In a camera gimbal, each motor unit is held between two flat plates whose inner faces are 32 mm apart. The same plates must grip a 25 mm aluminium tube with a 1 mm wall, midway between them. I want one piece that does this, used in facing pairs.

Measured from the motor's axis, the tube begins at 42 mm, and the pairs sit at 50 and 98 mm. Both plates have 3.4 mm holes at these stations, 16 mm to either side of the tube's axis. The plates are at least 42 mm wide there. Lengthwise, keep each piece within 6 mm of its station.

A hard landing puts 58 N m into the tube, across the plates. The tube must neither turn nor slide, but has to come free for adjustment when the bolts are slackened. Quantity: 400 a year.

The two stations are 48 mm apart, so a landing puts 58 / 0.048 = 1.2 kN on each pair. Through bolts close both plates on the two halves, and the plates back them over their whole width, so each half can be small.

I make it in 6061-T6, 40 mm wide and 8 mm long, with a half-round seat of 25 mm. Each half is 15.6 mm high. Two together leave a gap of 0.8 mm, so the bolts squeeze the tube before the halves meet. Over the tube's crown 3.5 mm of metal is left.

The bolt holes are 3.4 mm, 32 mm apart, close to the tube: 1.8 mm of wall stands between hole and seat. This keeps the bolts' pull near the grip.

The profile is the same along its length, so it is milled lying in the vise, faced off, and cross-drilled in a jig. Both halves are identical, which at 400 a year means one program and one bin.

The model, in build123d:

```python
"""Tube clamp. One half; the tube lies along x."""

from build123d import *

CLEAR = {2: 2.4, 3: 3.4, 4: 4.5, 5: 5.5}
TUBE_D = 25
CLAMP_T, CLAMP_W, CLAMP_H, CLAMP_BOLTS, CLAMP_SLIT = 8, 40, 32, 32, 0.8

with BuildPart() as clamp:
    with BuildSketch(Plane.YZ):
        with Locations((0, CLAMP_SLIT / 2)):
            Rectangle(CLAMP_W, (CLAMP_H - CLAMP_SLIT) / 2, align=(Align.CENTER, Align.MIN))
        Circle(TUBE_D / 2, mode=Mode.SUBTRACT)
    extrude(amount=CLAMP_T / 2, both=True)
    with Locations((0, CLAMP_BOLTS / 2), (0, -CLAMP_BOLTS / 2)):
        Hole(CLEAR[3] / 2)

result = clamp.part
```
